Two flat steel straps form the frame inside the forearm of an arm prosthesis. This part ties them together and carries the printed outer shell; there are two in each arm, so 240 a year.

Datum: the part's middle, between the straps.
- The straps' inner faces are 50 mm apart. Each has two holes for countersunk M3 x 8 screws, 7.2 mm apart along the arm, at mid-height. The straps are 3 mm thick.
- The shell rests on the top face, 5 mm above the middle, and has M4 threaded inserts 14 mm to each side. M4 x 12 cap screws come from below.
- On one of the two, a lower cover pulls up against the middle with one M3 screw.
- A battery lies under the other, 11 mm below the face that the shell rests on. A foam pad, 14 x 18 mm and 1.5 mm thick, is glued to the middle of that bar's underside and squeezed to 1 mm against the battery. So the part may be 10 mm high at most, and no screw head may stand out below.
- Load: 440 N up, down or along the arm, shared by the two M4 screws.

It is a short beam with threads at its ends and deep holes across, so I mill it from 6061-T6 bar: 14 x 10 mm in section and 50 mm long.

The M4 heads must vanish. A 7.5 mm counterbore leaves a seat 4.2 mm above the underside, and the 4 mm head ends 0.2 mm inside. That leaves 5.8 mm of metal over the seat and 6.2 mm of screw above the bar for the shell's insert.

Each screw pulls with 220 N, 11 mm from the strap. The bending is 220 x 11 = 2,400 N mm on about 120 mm³ at the counterbore, or 20 MPa. The section is set by the screws, not by strength.

The end threads are M3, 7 mm deep, with 1.9 mm of metal beside them; the strap screws use 5 mm. Two at each end keep the bar from turning. A tapped M3 hole through the middle takes the cover's screw. Only one bar needs it, but with both alike one jig serves for tapping.

CAD program (build123d, mm):

```python
"""Cross bar."""

from build123d import *

STRAP_Y = 25
BAR = (14, 10)
BAR_SCREW_X = 3.6
BAR_SCREW_Y = 14
CUT = Mode.SUBTRACT


def disc(d, at=(0, 0)):
    return Face(Wire.make_circle(d / 2, Plane((at[0], at[1], 0))))


def prism(sketch, axis, start, end):
    """A sketch (in y and z, x and z, or x and y) drawn out along an axis."""
    plane, way = {"X": (Plane.YZ, Vector(1, 0, 0)), "Y": (Plane.XZ, Vector(0, 1, 0)), "Z": (Plane.XY, Vector(0, 0, 1))}[axis]
    return Solid.extrude(Pos(way * start) * (plane * sketch), way * (end - start))


def holes(d, places, axis, start, end, at=Location()):
    add([at * prism(disc(d, place), axis, start, end) for place in places], mode=CUT)


BAR_THREAD = 7
BAR_SEAT = 4.2 - BAR[1] / 2

with BuildPart() as part:
    Box(BAR[0], 2 * STRAP_Y, BAR[1])
    holes(4.5, [(0, side * BAR_SCREW_Y) for side in (-1, 1)], "Z", -9, 9)
    holes(7.5, [(0, side * BAR_SCREW_Y) for side in (-1, 1)], "Z", -9, BAR_SEAT)
    holes(3, [(0, 0)], "Z", -9, 9)
    for side in (-1, 1):
        holes(3, [(x, 0) for x in (-BAR_SCREW_X, BAR_SCREW_X)], "Y", side * STRAP_Y, side * (STRAP_Y - BAR_THREAD))

result = part.part
```
